With this knob a finger moves the interlock slider of a panel board 22 mm sideways. It also has to keep the slider wherever it is left.

Depths are from the slider's front face, from which an M4 stud stands 13.5. A fixed cover lies on that face, 2.16 thick with its paint. The stud passes through a slot in it, 28 long and 7 high, whose ends must stop the knob. The slider can shift up and down by 0.35 each way, and the knob must not touch the slot's long sides.

On the cover lie a steel shim, 8 bore, 14 outside and 1 thick, and on it a wave washer, 8.2 bore and 14 outside. The washer is 1.08 high when free and gives 25 N at 0.6. Centre both, and press them down.

The shut door is 19 in front. Indoors; 1,000 a year.

Friction holds the slider: the knob presses the wave washer onto the cover and draws the slider up behind it. With 25 N on two faces and a friction coefficient of about 0.2, it takes some 10 N to move.

The knob screws down until its neck seats on the slider, so its own lengths set the spring. The collar's face is at 3.75, which leaves 3.75 - 2.16 - 1 = 0.59 for the washer. An error of 0.1 changes the force by about 5 N, so neck, spigot and collar face are turned in one chucking.

The neck is 6 in diameter: 22 of travel in the 28 slot, and 0.5 above and below. A 7.9 spigot centres shim and washer; it starts at 2.4, just clear of the cover. The collar is 14 across. The 8 mm grip ends at 13.5, 5.5 from the door.

C360 brass cuts cleanly and needs no coating indoors.

CAD program (CadQuery, mm):

```python
"""Knob. Screws onto the slider's stud, with thread-locker, until its neck seats; the collar then presses wave washer and shim onto the cover."""

import cadquery as cq

GUIDE_THICK = 2
KNOB_D = 8
KNOB_HEIGHT = 13.5
KNOB_COLLAR_D = 14
KNOB_COLLAR = 2.4
KNOB_CHAMFER = 0.8
KNOB_NECK_D, KNOB_SPIGOT_D, KNOB_THREAD = 6, 7.9, 4
SHIM = (8, 14, 1)  # DIN 988: bore, outside, thickness
WAVE_HEIGHT = 0.75
KNOB_NECK, KNOB_SEAT = GUIDE_THICK + 0.4, GUIDE_THICK + SHIM[2] + WAVE_HEIGHT

knob = (
    cq.Workplane("XY")
    .circle(KNOB_NECK_D / 2)
    .extrude(KNOB_NECK)
    .faces(">Z")
    .workplane()
    .circle(KNOB_SPIGOT_D / 2)
    .extrude(KNOB_SEAT - KNOB_NECK)
    .faces(">Z")
    .workplane()
    .circle(KNOB_COLLAR_D / 2)
    .extrude(KNOB_COLLAR)
    .edges(">Z")
    .chamfer(KNOB_CHAMFER)
    .faces(">Z")
    .workplane()
    .circle(KNOB_D / 2)
    .extrude(KNOB_HEIGHT - KNOB_SEAT - KNOB_COLLAR)
    .edges(">Z")
    .chamfer(KNOB_CHAMFER)
    .faces(">Z")
    .workplane()
    .hole(KNOB_THREAD)
)

result = knob
```
